- Purpose: a fixed landing for the stop collar of a robot's vertical shaft, so that the collar never strikes the turning nut below it.
- Datum: top of the nut's standing flange, Ø72, z = 0. Six M4 screws pass it on Ø64, into threads underneath.
- The turning nut, Ø39.5, rises to z = 15. A Ø20 shaft slides and turns through the middle.
- A rubber ring, Ø22 to Ø34 and 6 thick, lies on top; its upper face belongs at z = 29.
- Worst load: a dropped 6 kg payload, about 7 kN straight down on the ring.
- Room: radius 38 up to z = 8, radius 30 above.
- Indoor, oil mist from the nut; 1,500 a year.

This is a cap that stands over the nut and passes the blow to the flange. It is round throughout, so I turn it from 6061-T6 bar and drill the six holes.

The rubber's height puts the top at 23. The roof is 5 thick, which leaves 3 mm over the turning nut. The 41 mm bore clears the nut by 0.75 all round. The 49 mm outside gives a 4 mm wall, where 7 kN is only 12 MPa, and leaves 4 mm beside the screw heads. The flange is 3 thick and uses the nut's own six screws, so no new threads are needed.

The roof is the weakest place, because the rubber presses inside the wall. Taken as a free ring it would reach about 250 MPa at its 22 mm bore, close to yield. The wall stiffens its rim, but a drop test has to confirm it.

CAD program (CadQuery, mm):

```python
"""Buffer seat."""

import math
import cadquery as cq

CLEAR = {3: 3.4, 4: 4.5, 5: 5.5, 8: 9}


def polar(radius, angle, x=0):
    return x + radius * math.cos(math.radians(angle)), radius * math.sin(math.radians(angle))


def circle_of(count, across, start=0, x=0):
    return [polar(across / 2, start + 360 * k / count, x) for k in range(count)]


LEAD_IN = 0.5
DECK = 304
SHAFT_D = 20
BUFFER_BORE = SHAFT_D + 2
SEAT_FLANGE, SEAT_BORE, SEAT_OUTSIDE, SEAT_ROOF, SEAT_GAP = 3, 41, 49, 5, 3  # the standing cap over the screw nut that carries the buffer
NUT_FLANGE = 72
NUT_FLANGE_THICK = 6
NUT_SPOTS = circle_of(6, 64, 30)
SCREW_NUT_Z = 293
SCREW_NUT_LONG = 48
HOUSING_THICK = 16

SEAT_Z = DECK + HOUSING_THICK + NUT_FLANGE_THICK
SEAT_HIGH = SCREW_NUT_Z + SCREW_NUT_LONG + SEAT_GAP + SEAT_ROOF - SEAT_Z


def buffer_seat_profile():
    flange, bore, outside, way, roof, e = NUT_FLANGE / 2, SEAT_BORE / 2, SEAT_OUTSIDE / 2, BUFFER_BORE / 2, SEAT_HIGH - SEAT_ROOF, LEAD_IN
    return [(bore + e, 0), (flange, 0), (flange, SEAT_FLANGE), (outside, SEAT_FLANGE), (outside, SEAT_HIGH - e), (outside - e, SEAT_HIGH), (way, SEAT_HIGH), (way, roof), (bore, roof), (bore, e)]


seat_holes = cq.Workplane("XY").pushPoints(NUT_SPOTS).circle(CLEAR[4] / 2).extrude(SEAT_FLANGE)

seat = (
    cq.Workplane("XZ")
    .polyline(buffer_seat_profile())
    .close()
    .revolve(360, (0, 0, 0), (0, 1, 0))
    .cut(seat_holes)
)

result = seat
```
